Three cable sockets on the robot controller get plugged and unplugged often, and the 2 mm case wall is soft there. Reinforce it from outside.

Take y across the wall from its middle and z above the floor. The sockets are at y = 52 and z = 540, 590 and 640. They have M22 threads 14 mm long, 28 mm collars and 5 mm lock nuts, and already pass through 22.3 mm holes in the wall. The wall has four M4 nuts at y = 24 and 85, z = 520 and 660.

Keep clear of a grip whose edge is at z = 685 and of screw heads that begin at y = 101. Allow for a 100 N tug on a cable. The face is visible and gets touched. One per controller, 120 a year.

Doubling the wall is the direct answer. I add a flat plate of 2 mm DC01, so the sockets clamp 4 mm of steel in place of 2. With the 5 mm lock nut that uses 9 mm of their 14 mm thread.

The plate is 79 by 160 mm, from y = 15 to 94 and z = 510 to 670. It stays 7 mm from the neighbouring screw heads and 15 mm below the grip. Three 22.3 mm holes match those in the wall. Four 4.5 mm holes lie 9 to 10 mm inside the edges, so a tug on a cable spreads to the corners as well as to the wall round the socket.

It is laser cut, with 4 mm corners. Tumbling takes off the sharp edges before it is powder coated.

CAD program (CadQuery, mm):

```python
"""Socket plate."""

import cadquery as cq

METRIC_CLEAR = {2.5: 2.9, 3: 3.4, 4: 4.5, 5: 5.5, 6: 6.6, 8: 9, 10: 11, 12: 13.5}


def pierce(body, points, d, depth):
    """Round holes that the laser cuts or the printer leaves."""
    return body.cut(cq.Workplane("YZ").pushPoints(points).circle(d / 2).extrude(-depth))


SHEET = 2
BUTTON_HOLE = 22.3
BOX_BOLT = 4
BOX_SOCKETS = [(52, z) for z in (540, 590, 640)] + [(y, 408) for y in (-60, -20, 20, 60)]
SOCKET_PLATE, SOCKET_PLATE_SCREWS = (15, 94, 510, 670), [(y, z) for y in (24, 85) for z in (520, 660)]


def on_socket_plate(z):
    return SOCKET_PLATE[2] < z < SOCKET_PLATE[3]


y0, y1, z0, z1 = SOCKET_PLATE
plate = (
    cq.Workplane("YZ", origin=(0, y0, z0))
    .rect(y1 - y0, z1 - z0, centered=False)
    .extrude(-SHEET)
    .edges("|X")
    .fillet(4)
)
plate = pierce(plate, [(y, z) for y, z in BOX_SOCKETS if on_socket_plate(z)], BUTTON_HOLE, SHEET)
plate = pierce(plate, SOCKET_PLATE_SCREWS, METRIC_CLEAR[BOX_BOLT], SHEET)

result = plate
```
